- Carries the drive controller at the front of a small tracked robot, between the body's side walls.
- Datum: x forward, y left, z up from the floor, under the body's middle.
- The walls' inner faces are at y ±53.5. Each has two holes for M3 screws, at x 42 and 53, z 44.5.
- The controller stands on z 37.5 with its middle at x 59. It is 44 mm long and 60 mm wide, and takes four M2.5 screws from below, at x 43 and 75, y ±24.
- Load: 0.1 kg, and a push of 7 N rearward at z 57.5 when the robot meets a wall.
- Room: gearmotors behind reach x 35; a range sensor begins at x 81 above the tray.
- Indoors, with drips of salt buffer.
- Quantity: 10 a year.

This is a shelf between two walls, so a shallow U of 1.5 mm stainless 304 does it: laser cut, with two bends upward. The flanges lie against the walls and take the M3 screws in 3.4 mm holes, slightly large to absorb bending error.

Two screws a side, 11 mm apart, stop the tray from tipping. The 7 N push acts 13 mm above them, which puts 7 × 13 / 11 / 2 = 4.1 N up or down on each screw. Each also takes a quarter of the push, 1.75 N rearward, so it carries √(4.1² + 1.75²) = 4.5 N at most, which is little for an M3.

The floor runs from x 36, 1 mm ahead of the motors, to x 81. Two cross slots 3.2 mm wide take the controller's screws, so their spacing across the tray needn't be exact. A 19 mm slot between them removes metal that the light controller doesn't need. The flanges are tallest at the rear and fall away toward the front.

The model, in OpenSCAD:

```openscad
// Front tray.

$fn = 96;

SHEET = 1.5;
BEND_R = 1.5;
BEND_OUT = BEND_R + SHEET;
SLOT_W = 3.2;  // for the controller's M2.5 screws, with play
M3_CLEAR = 3.2;
DECK_W = 110;
WALL_OUT = DECK_W / 2;
WALL_IN = WALL_OUT - SHEET;
FRONT_TRAY_Z = 37.5;
FRONT_TRAY_X = [36, 81];
FRONT_TRAY_BEND = [36, 77];
FRONT_TRAY_SCREWS = [[42, 44.5], [53, 44.5]];
CASE_X = 59;
CASE_SCREW = [16, 24];

rear = FRONT_TRAY_X[0];
front = FRONT_TRAY_X[1];
edge = WALL_IN - BEND_OUT;
foot = FRONT_TRAY_Z + BEND_R;

function unit(v) = v / norm(v);

// Points of the arc of radius r that rounds corner p, between its neighbours a and b.
function rounded(a, p, b, r) =
    let (
        u = unit(a - p),
        v = unit(b - p),
        half = acos(u * v) / 2,
        centre = p + unit(u + v) * r / sin(half),
        from = p + u * r / tan(half) - centre,
        start = atan2(from.y, from.x),
        turn = sign(u.y * v.x - u.x * v.y) * (180 - 2 * half),
        steps = max(2, ceil($fn * abs(turn) / 360))
    )
    [for (i = [0 : steps]) centre + r * [cos(start + turn * i / steps), sin(start + turn * i / steps)]];

// A flat face through corners [x, y], or [x, y, r] where the corner is rounded.
module outline(corners) {
    n = len(corners);
    xy = [for (c = corners) [c[0], c[1]]];
    polygon([
        for (i = [0 : n - 1])
            each is_undef(corners[i][2])
                ? [xy[i]]
                : rounded(xy[(i + n - 1) % n], xy[i], xy[(i + 1) % n], corners[i][2])
    ]);
}

// Corners of the left half, followed by their mirror images.
function both_sides(half) =
    concat(half, [for (i = [len(half) - 1 : -1 : 0]) [half[i][0], -half[i][1], half[i][2]]]);

// A round-ended slot across the robot, from end to end.
module slot(x, y0, y1, width = SLOT_W) {
    hull()
        for (y = [y0 + width / 2, y1 - width / 2])
            translate([x, y]) circle(d = width);
}

module floor_face() {
    difference() {
        outline(both_sides([[rear, edge], [FRONT_TRAY_BEND[1], edge], [front, edge - 4, 2]]));
        slot(CASE_X, -47, 47, 19);
        for (i = [-1, 1])
            slot(CASE_X + i * CASE_SCREW[0], -46, 46);
    }
}

module flange_face() {
    difference() {
        outline([
            [rear, foot],
            [FRONT_TRAY_BEND[1], foot],
            [FRONT_TRAY_BEND[1], foot + 3, 1.5],
            [64, foot + 4, 8],
            [rear, 66, 1.5]
        ]);
        for (p = FRONT_TRAY_SCREWS)
            translate(p) circle(M3_CLEAR / 2 + 0.1);
    }
}

// A quarter ring that joins the floor to the left flange.
module bend() {
    translate([FRONT_TRAY_BEND[0], edge, foot])
        rotate([90, 0, 90])
            linear_extrude(FRONT_TRAY_BEND[1] - FRONT_TRAY_BEND[0])
                intersection() {
                    difference() {
                        circle(BEND_OUT);
                        circle(BEND_R);
                    }
                    translate([0, -2 * BEND_OUT]) square(2 * BEND_OUT);
                }
}

// A sheet bent to a U, with a flange turned up at each side.
union() {
    translate([0, 0, FRONT_TRAY_Z - SHEET])
        linear_extrude(SHEET) floor_face();
    for (side = [0, 1])
        mirror([0, side, 0]) {
            translate([0, WALL_IN, 0])
                rotate([90, 0, 0])
                    linear_extrude(SHEET) flange_face();
            bend();
        }
}
```
